- Visible front of a thermostat; holds display, keys and board.
- Datum: box centre on the wall; z into the room, mm.
- Surrounding frame: opening 75.8 x 62.4. Back cover at z 5.
- Lens: 70 x 40 x 1 on 0.2 tape, centred at y 7.7, flush. Picture: 58.6 x 31.7.
- LCD glass: 61.4 x 40 x 2.8, centred at y 8.7, back at z 11.8, pushed forward by its connector.
- Board: 71.8 x 58.2, z 7 to 8.6. Ears 4 wide at x ±8 reach y 30.7 and must be held against the connector's thrust. Screws, 2.2 diameter, at (±33.3, 20) and (±32.3, −20).
- Keys: 9 x 5 at x ±8.1 and ±24.3, y −17.7. Trim bar: 19 x 3.4 at y −26.3, on a 1.0 flange. A key carrier lies behind the flange, with 2.05 eyes at x ±16.2 and ±32.4.
- Room air must pass the lower corners.
- Push: 100 N. One mould slide allowed; 100,000 a year.

A visible part with bosses, pegs and snap windows suits injection-moulded flame-retardant PC-ABS. The shell is 75.4 x 62, 0.2 inside the frame's opening a side, with 1.5 walls and a 1.6 face at z 17.

The lens recess is 70.5 x 40.5 and 1.2 deep, so lens and tape finish flush. A 1.2 ledge beneath it stops the glass, and a fence 0.2 clear of the glass centres it.

Four bosses with 1.85 pilot holes take the screws and set the board at z 8.6. Each is tied to the side wall. Two windows, 4.6 wide, catch the board's ears between the upper screws; these use the slide.

Four 1.8 pegs are moulded plain, then heat-staked over the key carrier. The outer two have shoulders 1.0 high, level with the trim bar's flange. Key holes leave 0.3 a side. Two vents in each corner, 2.4 wide, run out to the rim, so the core forms them. A fine groove crosses the face and widens round the bar.

The part in FreeCAD (millimetres):

```python
"""Front shell."""

import math

import FreeCAD as App
import Part
from FreeCAD import Vector

DRAFT, RIB_DRAFT = 1, 0.5
PLAY = 0.2  # a side, between mouldings
RIB = 1.0
SHELL_W, SHELL_H, SHELL_R, SHELL_EDGE, FACE_Z = 75.4, 62, 3.8, 1, 17  # depth before the wall
SHELL_WALL, FACE_T, SHELL_RIM = 1.5, 1.6, 5
INSIDE_Z = FACE_Z - FACE_T
LENS_W, LENS_H, LENS_R, LENS_Y, LENS_T, LENS_PLAY = 70, 40, 1.5, 7.7, 1, 0.25
VIEW_W = 58.6
VIEW_H = 31.7
TAPE_T, LEDGE_T = 0.2, 1.2
RECESS_Z = FACE_Z - LENS_T - TAPE_T
BAR_L = 19
BAR_W = 3.4
BAR_Y = -26.3
GROOVE_L, GROOVE_W, GROOVE_DEPTH, SWELL_W, SWELL_FROM, SWELL_TO = 67.4, 1.1, 0.4, 4.8, 9.5, 15.8
VENT_X, VENT_W, VENT_H, VENT_PITCH = 30.5, 2.4, 6.5, 4
SCREW_PILOT = 1.85
BOSS_D = 4.6
SCREWS = [(side * x, y) for x, y in ((33.3, 20), (32.3, -20)) for side in (-1, 1)]
KEY_W = 9
KEY_H = 5
KEY_R = 0.9
KEY_Y = -17.7
KEY_PITCH = 16.2
KEY_XS = [(i - 1.5) * KEY_PITCH for i in range(4)]
KEY_PLAY = 0.3
STRIP_T = 1
BAR_FLANGE_T = 1
STRIP_Z = INSIDE_Z - BAR_FLANGE_T - STRIP_T
BAR_PEG_X = KEY_PITCH
END_PEG_X = 2 * KEY_PITCH
PEG_D = 1.8
PEG_HEAD_D = 2.8
PEG_HEAD_H = 0.6
PEGS = [(x, BAR_Y) for x in (-END_PEG_X, -BAR_PEG_X, BAR_PEG_X, END_PEG_X)]
GLASS_W = 61.4
GLASS_H = 40
GLASS_Y = 8.7
GLASS_T = 2.8
GLASS_Z = RECESS_Z - LEDGE_T - GLASS_T
BOARD_T = 1.6
LOGIC_H = 58.2
LOGIC_Z = 7
LOGIC_TOP = LOGIC_Z + BOARD_T
EAR_X = 8
EAR_W = 4


def flare(length, angle):
    """How far a drafted side leans over a length."""
    return length * math.tan(math.radians(angle))


def arc_outline(arcs, z):
    """A closed wire of arcs, each given by three points, with straight lines between them."""
    arcs = [[Vector(x, y, z) for x, y in arc] for arc in arcs]
    edges = []
    for arc, following in zip(arcs, arcs[1:] + arcs[:1]):
        edges.append(Part.Arc(*arc).toShape())
        edges.append(Part.LineSegment(arc[-1], following[0]).toShape())
    return Part.Wire(edges)


def rounded_block(w, h, r, z0, z1, taper=0, y=0, edge=0):
    """A rounded rectangle, w by h at z0, that narrows by its draft toward z1, where its edge may be rounded."""
    sections = []
    for z, radius in ((z0, r), (z1, r - flare(abs(z1 - z0), taper))):
        arcs = []
        for start, sx, sy in ((0, 1, 1), (90, -1, 1), (180, -1, -1), (270, 1, -1)):
            cx, cy = sx * (w / 2 - r), y + sy * (h / 2 - r)
            angles = [math.radians(start + turn) for turn in (0, 45, 90)]
            arcs.append([(cx + radius * math.cos(a), cy + radius * math.sin(a)) for a in angles])
        sections.append(arc_outline(arcs, z))
    block = Part.makeLoft(sections, True, True)
    if edge:
        rim = [e for e in block.Edges if all(abs(v.Z - z1) < 1e-5 for v in e.Vertexes)]
        block = block.makeFillet(edge, rim)
    return block


def drafted_block(w, h, z0, z1, taper):
    """A sharp-cornered rectangle, w by h at z0, that narrows by its draft toward z1."""
    sections = []
    for z, lean in ((z0, 0), (z1, flare(abs(z1 - z0), taper))):
        x, y = w / 2 - lean, h / 2 - lean
        corners = [(-x, -y), (x, -y), (x, y), (-x, y), (-x, -y)]
        sections.append(Part.makePolygon([Vector(px, py, z) for px, py in corners]))
    return Part.makeLoft(sections, True, True)


def groove_outline(inset, z):
    """The outline of the groove, drawn in by an inset, with the corners of its swell rounded."""
    bend = 6
    slope = math.atan2((SWELL_W - GROOVE_W) / 2, SWELL_TO - SWELL_FROM)
    setback = bend * math.tan(slope / 2)
    groove_end = (GROOVE_L - GROOVE_W) / 2
    convex, concave, r = bend - inset, bend + inset, GROOVE_W / 2 - inset
    shoulder = [
        (SWELL_FROM - setback + convex * math.sin(a), SWELL_W / 2 - bend + convex * math.cos(a))
        for a in (0, slope / 2, slope)
    ]
    foot = [
        (SWELL_TO + setback - concave * math.sin(a), GROOVE_W / 2 + bend - concave * math.cos(a))
        for a in (slope, slope / 2, 0)
    ]
    end = [(groove_end, r), (groove_end + r, 0), (groove_end, -r)]
    right = [shoulder, foot, end] + [[(x, -y) for x, y in arc[::-1]] for arc in (foot, shoulder)]
    left = [[(-x, -y) for x, y in arc] for arc in right]
    return arc_outline(right + left, z)


def ear_windows():
    depth = 3
    lean = flare(depth, DRAFT)
    window = drafted_block(EAR_W + 3 * PLAY + 2 * lean, 1.5 * BOARD_T + 2 * lean, 0, depth, DRAFT)
    window = window.rotated(Vector(0, 0, 0), Vector(1, 0, 0), 90)
    return [window.translated(Vector(x, LOGIC_H / 2 + depth, LOGIC_Z + 0.75 * BOARD_T)) for x in (-EAR_X, EAR_X)]


staked = True

ledge, upper, lower = RECESS_Z - LEDGE_T, SHELL_H / 2 - 1, LENS_Y - LENS_H / 2 - LEDGE_T
fence_w, fence_h, fence_z = GLASS_W + 2 * PLAY, GLASS_H + 2 * PLAY, GLASS_Z - PLAY

shell = rounded_block(SHELL_W, SHELL_H, SHELL_R, SHELL_RIM, FACE_Z, DRAFT, edge=SHELL_EDGE)
shell = shell.cut(
    rounded_block(SHELL_W - 2 * SHELL_WALL, SHELL_H - 2 * SHELL_WALL, SHELL_R - SHELL_WALL, SHELL_RIM, INSIDE_Z, DRAFT, edge=0.4)
)

# ledge under the lens, and the fence round the glass
shell = shell.fuse(rounded_block(SHELL_W - 2, upper - lower, SHELL_R - 1, ledge, RECESS_Z, y=(upper + lower) / 2))
shell = shell.fuse(rounded_block(fence_w + 2.2 * RIB, fence_h + 2.2 * RIB, RIB, ledge, fence_z, RIB_DRAFT, y=GLASS_Y))
lean = flare(ledge - fence_z, RIB_DRAFT)
shell = shell.cut(rounded_block(fence_w + 2 * lean, fence_h + 2 * lean, PLAY + lean, fence_z, ledge, RIB_DRAFT, y=GLASS_Y))

# screw bosses, each tied to the side wall
boss_h = INSIDE_Z - LOGIC_TOP
lean = flare(boss_h, RIB_DRAFT)
for x, y in SCREWS:
    tie_l = SHELL_W / 2 - abs(x) - 1
    tie_w = BOSS_D - 1.6 if y > 0 else RIB
    boss = Part.makeCone(BOSS_D / 2, BOSS_D / 2 + lean, boss_h, Vector(0, 0, LOGIC_TOP))
    tie = drafted_block(tie_l + 2 * lean, tie_w + 2 * lean, INSIDE_Z, LOGIC_TOP, RIB_DRAFT)
    boss = boss.fuse(tie.translated(Vector(tie_l / 2, 0, 0)))
    if x < 0:
        boss = boss.rotated(Vector(0, 0, 0), Vector(0, 0, 1), 180)
    shell = shell.fuse(boss.translated(Vector(x, y, 0)))
for places, floor in ((SCREWS[:2], ledge), (SCREWS[2:], INSIDE_Z + 0.4)):  # cored down to the wall
    core_h = floor - LOGIC_TOP
    for x, y in places:
        shell = shell.cut(
            Part.makeCone(SCREW_PILOT / 2, SCREW_PILOT / 2 - flare(core_h, 0.6), core_h, Vector(x, y, LOGIC_TOP))
        )

# lens recess, display window, groove, and the holes for keys and bar
shell = shell.cut(
    rounded_block(LENS_W + 2 * LENS_PLAY, LENS_H + 2 * LENS_PLAY, LENS_R + LENS_PLAY, RECESS_Z, FACE_Z, y=LENS_Y)
)
shell = shell.cut(rounded_block(VIEW_W + 0.6, VIEW_H + 0.6, 0.3, ledge, FACE_Z, y=LENS_Y))

groove_top = groove_outline(0, FACE_Z)
groove_floor = groove_outline(flare(GROOVE_DEPTH, 35), FACE_Z - GROOVE_DEPTH)
groove = Part.makeLoft([groove_top, groove_floor], True, True)
shell = shell.cut(groove.translated(Vector(0, BAR_Y, 0)))

key_hole = rounded_block(KEY_W + 2 * KEY_PLAY, KEY_H + 2 * KEY_PLAY, KEY_R + KEY_PLAY, INSIDE_Z, FACE_Z, y=KEY_Y)
for x in KEY_XS:
    shell = shell.cut(key_hole.translated(Vector(x, 0, 0)))

slot_r, slot_end = BAR_W / 2 + PLAY, (BAR_L - BAR_W) / 2
slot = arc_outline(
    [
        [(slot_end, -slot_r), (slot_end + slot_r, 0), (slot_end, slot_r)],
        [(-slot_end, slot_r), (-slot_end - slot_r, 0), (-slot_end, -slot_r)],
    ],
    INSIDE_Z,
)
shell = shell.cut(Part.Face(slot).extrude(Vector(0, 0, FACE_T)).translated(Vector(0, BAR_Y, 0)))

# pegs for bar and key strip; the outer two have a shoulder as high as the bar's flange
for x, y in (PEGS[0], PEGS[-1]):
    shell = shell.fuse(Part.makeCylinder(PEG_HEAD_D / 2, BAR_FLANGE_T, Vector(x, y, INSIDE_Z - BAR_FLANGE_T)))
head_d = PEG_HEAD_D if staked else PEG_D
head_h = PEG_HEAD_H * (PEG_HEAD_D / head_d) ** 2
for x, y in PEGS:
    shell = shell.fuse(Part.makeCylinder(PEG_D / 2, INSIDE_Z - STRIP_Z, Vector(x, y, STRIP_Z)))
    shell = shell.fuse(Part.makeCylinder(head_d / 2, head_h, Vector(x, y, STRIP_Z - head_h)))

# air comes in at the lower corners, on both sides of the board, and leaves at the upper ones
vents = [
    (x + dx, y)
    for x in (-VENT_X, VENT_X)
    for dx in (-VENT_PITCH / 2, VENT_PITCH / 2)
    for y in (-SHELL_H / 2, SHELL_H / 2)
]
vent = drafted_block(VENT_W, 2.5 * SHELL_WALL, SHELL_RIM, SHELL_RIM + VENT_H, DRAFT)
for x, y in vents:
    shell = shell.cut(vent.translated(Vector(x, y, 0)))
for window in ear_windows():
    shell = shell.cut(window)

result = shell.removeSplitter()
Part.show(result)
```
